Background: a reception robot wears white armour on a formed belly shell. This piece frames the belly with a pointed arch and carries an ornamental ring. x runs from the centre plane, z from the floor.

- The shell's front is nearly flat at mid-width, 82 mm ahead of the body axis. Its half width falls from 140 mm at z 1025 to 105 mm at z 1170.
- Four screws hold the shell, with heads 5.7 mm wide, at x ±40, z 1140 and x ±30, z 1040. They must stay reachable.
- Ring: 81 mm outside, 62 mm bore, flat at the back, centred at z 1099. The lower half of its bore is to be filled.
- Side pieces begin at x ±52.3. The piece below ends at z 1019.7.
- The upper body turns above z 1173.75.
- The arch runs on into the neighbours, about 7 mm half width at z 1020 and 15 mm at the top.
- No load but its own weight and that of the ring and two thin strips of trim; indoor use; 100 a year.

At 100 a year a mould for one ornamental plate doesn't pay, so it is printed in resin and painted white. Its wall is 2.2 mm thick and follows the shell with 0.15 mm left for glue.

The plate is 104 mm wide and runs from z 1020 to 1172.25. That leaves 0.3 mm to the fixed neighbours and 1.5 mm to the turning upper body.

Two windows form the arch. The upper one widens downwards to 64 mm, and the lower one narrows toward the hip. Both are open at their outer ends, so a web from z 1062 to 1097 is all that ties the two legs together. The same web is to fill the lower half of the ring's bore, but as drawn it stops 2 mm below the centre: the upper window must end at z 1099, not 1097. The web also gives the ring a seat below. At the sides the legs don't reach it as drawn: the ring is flat and the plate curves back, which leaves a gap of 1.7 to 2.9 mm at mid-height. Epoxy paste must fill this gap on both sides when the ring is glued on, so that the legs support it too.

Four 7 mm holes let the screw heads through. The shell comes off with the frame still glued on.

CAD program (CadQuery, mm):

```python
"""Belly frame. The pointed arch over the belly, with the half disc that fills the ring."""

import math
import cadquery as cq

GLUE = 0.15
ARMOUR_WALL = 2.2
WAIST_SEAM = 1173
SHELL_LEAN = 0.07
BELLY = ((860, 158, -76, 0, 108, 3), (925, 159, -80, 0, 110, 3), (965, 155, -80, 0, 109, 2.9), (1008, 145, -80, 0, 102, 2.8), (1040, 135, -82, 0, 92, 2.6), (1080, 121, -82, 0, 80, 2.5),
         (1115, 111, -82, 0, 73, 2.5), (1145, 106, -82, 0, 70, 2.5), (1185, 104, -82, 0, 70, 2.5))
SEAT_D = 7
BELLY_FRONT_SCREWS = ((-40, 1140, 51), (40, 1140, 51), (-30, 1040, 53), (30, 1040, 53))
RIB_FLARE = ((860, 0), (1030, 0), (1060, 6), (1090, 13), (1118, 14), (1145, 4), (1160, 0), (1185, 0))  # z, how far the ribs stand off the flanks
ARMOUR_BACK = -10
ARMOUR_JOINT = 1020
FRAME_EDGE = 52
ARCH = ((12, 1180), (19, 1160), (27, 1138), (32, 1105), (30, 1078), (20, 1055), (11, 1030), (0, 1000))
RING_Z = 1099
RING_BORE = 62


def row_at(rows, z):
    """The row of a table at height z, on curves that pass through its rows and never overshoot them."""
    k = min(max(sum(r[0] <= z for r in rows) - 1, 0), len(rows) - 2)

    def rate(i, c):
        i = min(max(i, 0), len(rows) - 2)
        return (rows[i + 1][c] - rows[i][c]) / (rows[i + 1][0] - rows[i][0])

    def slope(i, c):
        p, q = rate(i - 1, c), rate(i, c)
        return 2 * p * q / (p + q) if p * q > 0 else 0

    h = rows[k + 1][0] - rows[k][0]
    t = (z - rows[k][0]) / h
    return [(1 + 2 * t) * (1 - t) ** 2 * rows[k][c] + t * (1 - t) ** 2 * h * slope(k, c) + t * t * (3 - 2 * t) * rows[k + 1][c] + t * t * (t - 1) * h * slope(k + 1, c)
            for c in range(1, len(rows[0]))]


def oval(t, half, depth, n):
    """A point of a section at angle t from the front. n: 2 an ellipse, 4 nearly square."""
    s, c = math.sin(t), math.cos(t)
    r = (abs(s) ** n + abs(c) ** n) ** (-1 / n)
    return half * r * s, -depth * r * c


def figure(rows, lean=0):
    """The surface through rows (z, half width, front, widest line, back, n), as a function of angle and height.
    lean drafts the flanks for a forming tool."""
    def point(t, z):
        half, front, mid, back, n = row_at(rows, z)
        x, y = oval(t, half, mid - front if math.cos(t) > 0 else back - mid, n)
        return x * (1 + lean * y / half), mid + y, z
    return point


def levels(point, z0, z1, step):
    """Heights at even steps along the surface."""
    fine = [z0 + (z1 - z0) * k / 400 for k in range(401)]
    run = [0]
    for a, b in zip(fine, fine[1:]):
        run.append(run[-1] + max(math.dist(point(t, a), point(t, b)) for t in (0, math.pi / 2, math.pi)))
    count = max(round(run[-1] / step), 4)
    heights = [z0]
    for k in range(1, count):
        s = run[-1] * k / count
        i = sum(r <= s for r in run) - 1
        heights.append(fine[i] + (fine[1] - fine[0]) * (s - run[i]) / (run[i + 1] - run[i]))
    return [*heights, z1]


def lifted(point, t, z, out, level=False):
    """The point that lies out above the surface; with level, at the same height."""
    along = cq.Vector(*point(t + 0.004, z)) - cq.Vector(*point(t - 0.004, z))
    up = cq.Vector(*point(t, z + 0.05)) - cq.Vector(*point(t, z - 0.05))
    normal = along.cross(up).normalized()
    if level:
        normal = cq.Vector(normal.x, normal.y, 0) * (1 / (1 - normal.z ** 2))
    return cq.Vector(*point(t, z)) + normal * out


def surface(point, heights, out, count):
    turns = [math.tau * k / count - math.pi for k in range(count)]
    grid = [[lifted(point, t, z, out, z in (heights[0], heights[-1])) for t in turns] for z in heights]
    face = cq.Face.makeSplineApprox([row + row[:1] for row in grid], tol=0.05, minDeg=3, maxDeg=3)
    rims = sorted((e for e in face.Edges() if e.IsClosed()), key=lambda e: e.Center().z)
    return face, [cq.Wire.assembleEdges([e]) for e in rims]


def layer(point, heights, inner, outer, count=64):
    """The wall between two offsets of a surface, open at both ends."""
    outside, rims = surface(point, heights, outer, count)
    inside, mouths = surface(point, heights, inner, count)
    ends = [cq.Face.makeFromWires(rim, [mouth]) for rim, mouth in zip(rims, mouths)]
    return cq.Solid.makeSolid(cq.Shell.makeShell([outside, inside, *ends])).fix()


def both(half):
    """A symmetric outline from its half at +x."""
    return [*half, *((-x, z) for x, z in reversed(half) if x)]


belly_front = figure(BELLY, lean=SHELL_LEAN)


def girdle_point(t, z):
    x, y, z = belly_front(t, z)
    return x + row_at(RIB_FLARE, z)[0] * math.sin(t) ** 7, y, z


def girdle():
    """The wall that the waist and hip armour is cut from."""
    return layer(girdle_point, levels(girdle_point, 868, WAIST_SEAM + 4, 6), GLUE, GLUE + ARMOUR_WALL, 80)


top = WAIST_SEAM - 0.75
upper = [*(p for p in ARCH if p[1] > RING_Z), (ARCH[3][0], RING_Z - 2)]
lower = [(ARCH[5][0] + 2, RING_Z - RING_BORE / 2 - 6), *ARCH[5:]]

pattern = (
    cq.Workplane("XZ", origin=(0, ARMOUR_BACK, 0))
    .polyline(both([(FRAME_EDGE, top), (FRAME_EDGE, ARMOUR_JOINT)])).close()
    .extrude(120)
    .polyline(both(upper)).close()
    .cutBlind(120)
    .polyline(both(lower)).close()
    .cutBlind(120)
    .pushPoints([(x, z) for x, z, _ in BELLY_FRONT_SCREWS])
    .circle(SEAT_D / 2)
    .cutBlind(120)
)

result = cq.Workplane(obj=girdle()).intersect(pattern)
```
